- The lower front leg of a tower that carries a robot's ball thrower. One stands on the left, one on the right.
- Datum: the rail's top. The leg's middle is 272.7 mm from the robot's centre plane there and 140.2 mm from it 754 mm higher. Both ends meet level faces.
- Foot: a strap 25 mm wide on the inner face, with 4.9 mm holes 24, 49 and 74 mm along the leg.
- Top: a 25 mm square upper post, joined by plates on the front and back faces, with 4.1 mm holes 12 and 40 mm below the joint.
- Outer face: a brace 166 mm along the leg, a cable clip at 314 mm, 4.1 mm holes.
- Load: 42 N down, and in a shock 39 N fore and aft, acting 934 mm above the datum.
- Two a year, indoors, with collisions.

The leg leans by atan(132.5/754) = 10°, and its neighbours all meet flat faces, so square tube fits better than round. The upper post is 25 mm square; the same outside lets the splice plates lie flat across the joint.

The shock bends the foot with 39 N × 934 mm = 36 N m. In 25 × 25 × 1.6 mm tube (1,098 mm³) that is 33 MPa, modest for 6063-T6. The foot's holes lie in the middle of a side wall, where the tube's own bending stress is near zero. Their rivets, though, pass the moment on to the strap: about the middle one it is 39 N × 886 mm = 34.6 N m, or 691 N on each of the outer two, 50 mm apart. With a third of the 39 N the top hole takes 704 N, which on 4.8 × 1.6 mm is 92 MPa of bearing, modest too.

The tube is sawn level at both ends, 765.5 mm apart along the axis, and drilled in a jig. The splice holes go through front and back walls. The foot's holes pierce only the inner wall, and those for brace and clip only the outer one.

Every hole is on the middle of its face, so the same piece serves left and right.

CAD program (CadQuery, mm):

```python
"""Front post.

The origin is the leg's middle at the rail's top; z runs up along the leaning leg, y outward.
RAIL_TOP, KNEE_Z, LEAD_CLIP_Z, BRACE_TOP and BRACE_LEVEL are heights above the floor. The knee is the joint with the upper post.
"""

import math
import cadquery as cq

RIVET_HOLE = {4: 4.1, 4.8: 4.9}
RAIL, RAIL_TOP = 25, 122
WHEEL_Y = 360  # half the track
SEAT = 87.5  # from the wheel's middle to the inner rail's
INNER_Y = WHEEL_Y - SEAT
BAY = INNER_Y - RAIL / 2  # half the opening between the inner rails
POST, POST_WALL = 25, 1.6
POST_X = (-108.5, 104.5)
POST_Y = 140  # above the knee; below it the posts spread to the inner rails
KNEE_Z = 876
THROAT = POST_Y - POST / 2
LEAN = math.atan2(BAY - THROAT, KNEE_Z - RAIL_TOP)
LOWER_POST_L = (KNEE_Z - RAIL_TOP) / math.cos(LEAN)
SPLICE_RIVETS = (-40, -12, 12, 40)
FOOT_RIVETS = (24, 49, 74)
LEAD_CLIP_Z = 433  # the cable clip's rivet hole
BRACE_D = 10
BRACE_TOP = 545
BRACE_LEVEL = 316
BRACE_RADII = (113, 139)
BRACE_RUN = 16


def on_post(z, out=0.0):
    """How far along a leaning post the height z lies, that far outside its middle."""
    return (z - RAIL_TOP - out * math.sin(LEAN)) / math.cos(LEAN)


BRACE_OUT = (POST + BRACE_D) / 2
BRACE_ARC_X = POST_X[1] - BRACE_RADII[0] - BRACE_RUN  # where the brace's lower bend begins
BRACE_RIVETS = [(POST_X[0], on_post(BRACE_LEVEL, BRACE_OUT) - BRACE_RADII[1] + math.sqrt(BRACE_RADII[1] ** 2 - (POST_X[0] - BRACE_ARC_X) ** 2)),
                (POST_X[1], on_post(BRACE_TOP - 10, BRACE_OUT))]

half = POST / 2
rise = half * math.tan(LEAN)  # of the level end cuts, from the middle to a side

post = (
    cq.Workplane("YZ")
    .polyline([(-half, rise), (half, -rise), (half, LOWER_POST_L - rise), (-half, LOWER_POST_L + rise)])
    .close()
    .extrude(half, both=True)
)
bore = (
    cq.Workplane("XY", origin=(0, 0, -POST))
    .rect(POST - 2 * POST_WALL, POST - 2 * POST_WALL)
    .extrude(LOWER_POST_L + 2 * POST)
)

splice_holes = (
    cq.Workplane("YZ")
    .pushPoints([(0, on_post(KNEE_Z + z)) for z in SPLICE_RIVETS if z < 0])
    .circle(RIVET_HOLE[4] / 2)
    .extrude(POST, both=True)
)
foot_holes = (
    cq.Workplane("XZ", origin=(0, -half, 0))
    .pushPoints([(0, s) for s in FOOT_RIVETS])
    .circle(RIVET_HOLE[4.8] / 2)
    .extrude(-POST_WALL)
)
outer_holes = (
    cq.Workplane("XZ", origin=(0, half, 0))
    .pushPoints([(0, s) for s in (BRACE_RIVETS[0][1], on_post(LEAD_CLIP_Z, half))])
    .circle(RIVET_HOLE[4] / 2)
    .extrude(POST_WALL)
)

result = post.cut(bore).cut(splice_holes).cut(foot_holes).cut(outer_holes)
```
